- Turns a worm's rotation into the feed of a non-turning lifting screw.
- Datum: the plane through the worm's axis, on the screw's axis.
- Worm: steel, single start, right hand, module 3.75, pressure angle 20°, pitch diameter 28 mm, outside 35.5 mm, 59 mm from the screw's axis. Ratio 24:1.
- Screw: Tr40x7, 39.8 mm outside, with two 8 mm wide slots.
- Thrust bearings: 60 x 85 x 17 mm, in seats 29 mm below and 29.05 mm above the datum.
- Side support: a 50 mm housing bore from 29 to 41 mm below the datum.
- Above, a fixed bush starts at 21 mm. The part enters through a 100 mm mouth.
- Loads: 50 kN axially either way, 200 N·m, 4.7 kN sideways.
- Greased, intermittent; 300 a year.

Both the teeth and the lifting thread slide on steel, so the whole part is CuAl10 bronze, turned from centrifugally cast hollow bar. Making gear and nut in one piece avoids a joint for 200 N·m.

The nut is 60 mm long, which leaves 1 mm free at each end. After chamfers and the screw's slots, 50 kN gives 19 N/mm² on the thread.

The rim is 99 mm across, so it passes the 100 mm mouth. Its 24 mm face sets the bearings' spacing. The teeth are throated round the worm. At the rim's faces the gaps therefore reach in only to about 45 mm radius, and the 85 mm bearing washers keep a full seat. Hubs of 60.02 mm hold those washers by a light press. Below them a 49.92 mm journal takes the side force with 0.08 mm play.

The teeth are milled on five axes, because the hobber here can't cut a throat. That is slow and is the price of this shape.

CAD program (CadQuery, mm):

```python
"""Worm wheel. Its bore is the nut, its foot the journal that takes the mesh's side force."""

from math import atan2, cos, degrees, hypot, pi, radians, sin, sqrt, tan
import cadquery as cq

MODULE, TEETH, PRESSURE_ANGLE, BACKLASH, WORM_PITCH_D = 3.75, 24, 20, 0.25, 28
WHEEL_PITCH_D, WORM_LEAD, TIP_CLEARANCE = MODULE * TEETH, pi * MODULE, 0.2 * MODULE
CENTRES = (WHEEL_PITCH_D + WORM_PITCH_D) / 2
WORM_D, WORM_ROOT_D = WORM_PITCH_D + 2 * MODULE, WORM_PITCH_D - 2 * (MODULE + TIP_CLEARANCE)
WHEEL_D, WHEEL_FACE, THROAT_R = 99, 24, WORM_PITCH_D / 2 - MODULE
WHEEL_TOP, WHEEL_STEP, WHEEL_FOOT, JOURNAL_PLAY = 20, -28, -40, 0.08
TR_LEAD = 7
TR_ANGLE = 30
NUT_BORE, NUT_ROOT_D, NUT_ROOT_W, NUT_CHAMFER = 33.2, 41, 2.35, 4.2
THRUST_BORE = 60
WHEEL_HUB_D = THRUST_BORE + 0.02
EDGE = 1
BUSH_D = 50


def polar(radius, angle):
    return radius * cos(radians(angle)), radius * sin(radians(angle))


def turned(outline):
    """A solid of revolution about z from (diameter, z) corners."""
    return (
        cq.Workplane("XZ")
        .polyline([(d / 2, z) for d, z in outline])
        .close()
        .revolve(360, (0, 0, 0), (0, 1, 0))
    )


def thread_groove(root_d, mouth_d, root_width, angle, lead):
    """One right-hand turn of a trapezoidal groove that starts on +x at z = 0."""
    mouth_width = root_width + abs(mouth_d - root_d) * tan(radians(angle / 2))
    path = cq.Wire.makeHelix(lead, lead, root_d / 2)
    return (
        cq.Workplane("XZ")
        .polyline([(root_d / 2, -root_width / 2), (mouth_d / 2, -mouth_width / 2),
                   (mouth_d / 2, mouth_width / 2), (root_d / 2, root_width / 2)])
        .close()
        .sweep(path, isFrenet=True)
    )


def tooth_flank(z, side):
    """Points of a wheel flank and its root fillet at height z, as the worm's profile generates them; the gap lies on +x."""
    worm, wheel, tip, pressure = WORM_PITCH_D / 2, WHEEL_PITCH_D / 2, WORM_D / 2, radians(PRESSURE_ANGLE)
    rise, corner, start = WORM_LEAD / (2 * pi), TIP_CLEARANCE / (1 - sin(pressure)), hypot(WORM_ROOT_D / 2, z)
    radii = [start + (tip - start) * k / 6 for k in range(7)]
    profile = [(r, WORM_LEAD / 4 + BACKLASH / 2 - (r - worm) * tan(pressure), pressure) for r in radii]
    land = profile[-1][1]
    profile += [(tip + corner * (sin(a) - sin(pressure)), land + corner * (cos(a) - cos(pressure)), a) for a in map(radians, (35, 60, 90))]
    points = []
    for r, half, angle in profile:
        reach = sqrt(r * r - z * z)
        depth, along = reach - worm, side * half + rise * atan2(z, reach)
        contact = depth / (side * tan(angle) * reach / r + rise * z / r ** 2)
        turn = atan2(contact, wheel - depth) - (contact - along) / wheel
        points.append(cq.Vector(*polar(hypot(contact, wheel - depth), degrees(turn)), z))
    return points[:len(radii)], points[len(radii) - 1:]


def tooth_gap():
    sections = []
    for k in range(-4, 5):
        (left, left_root), (right, right_root) = (tooth_flank((WHEEL_FACE + EDGE) * k / 8, side) for side in (1, -1))
        curves = left, left_root, [left_root[-1], right_root[-1]], right_root[::-1], right[::-1], [right[0], left[0]]
        sections.append(cq.Wire.assembleEdges(
            [cq.Edge.makeSpline(points, parameters=list(range(len(points)))) for points in curves]))
    return cq.Solid.makeLoft(sections)


wheel = (
    cq.Workplane("XY")
    .circle(WHEEL_D / 2)
    .extrude(WHEEL_FACE / 2, both=True)
    .cut(cq.Workplane(obj=cq.Solid.makeTorus(CENTRES, THROAT_R)))
)

gap = tooth_gap()
gaps = [gap.moved(cq.Location((0, 0, 0), (0, 0, 1), (180 + 360 * k) / TEETH)) for k in range(TEETH)]
wheel = wheel.newObject([wheel.val().cut(*gaps)])

journal, mouth = BUSH_D - JOURNAL_PLAY, NUT_BORE + 2 * NUT_CHAMFER
wheel = wheel.union(
    turned([(0, WHEEL_TOP), (WHEEL_HUB_D - 2 * EDGE, WHEEL_TOP), (WHEEL_HUB_D, WHEEL_TOP - EDGE),
            (WHEEL_HUB_D, WHEEL_STEP + EDGE), (WHEEL_HUB_D - 2 * EDGE, WHEEL_STEP), (journal, WHEEL_STEP),
            (journal, WHEEL_FOOT + EDGE), (journal - 2 * EDGE, WHEEL_FOOT), (0, WHEEL_FOOT)]))
wheel = wheel.cut(
    turned([(0, WHEEL_TOP), (mouth, WHEEL_TOP), (NUT_BORE, WHEEL_TOP - NUT_CHAMFER), (NUT_BORE, WHEEL_FOOT + NUT_CHAMFER),
            (mouth, WHEEL_FOOT), (0, WHEEL_FOOT)]).rotate((0, 0, 0), (0, 0, 1), 90))

groove = thread_groove(NUT_ROOT_D, NUT_BORE - 1, NUT_ROOT_W, TR_ANGLE, TR_LEAD)
for turn in range(WHEEL_FOOT // TR_LEAD, WHEEL_TOP // TR_LEAD + 2):
    wheel = wheel.cut(groove.translate((0, 0, turn * TR_LEAD)))

result = wheel
```
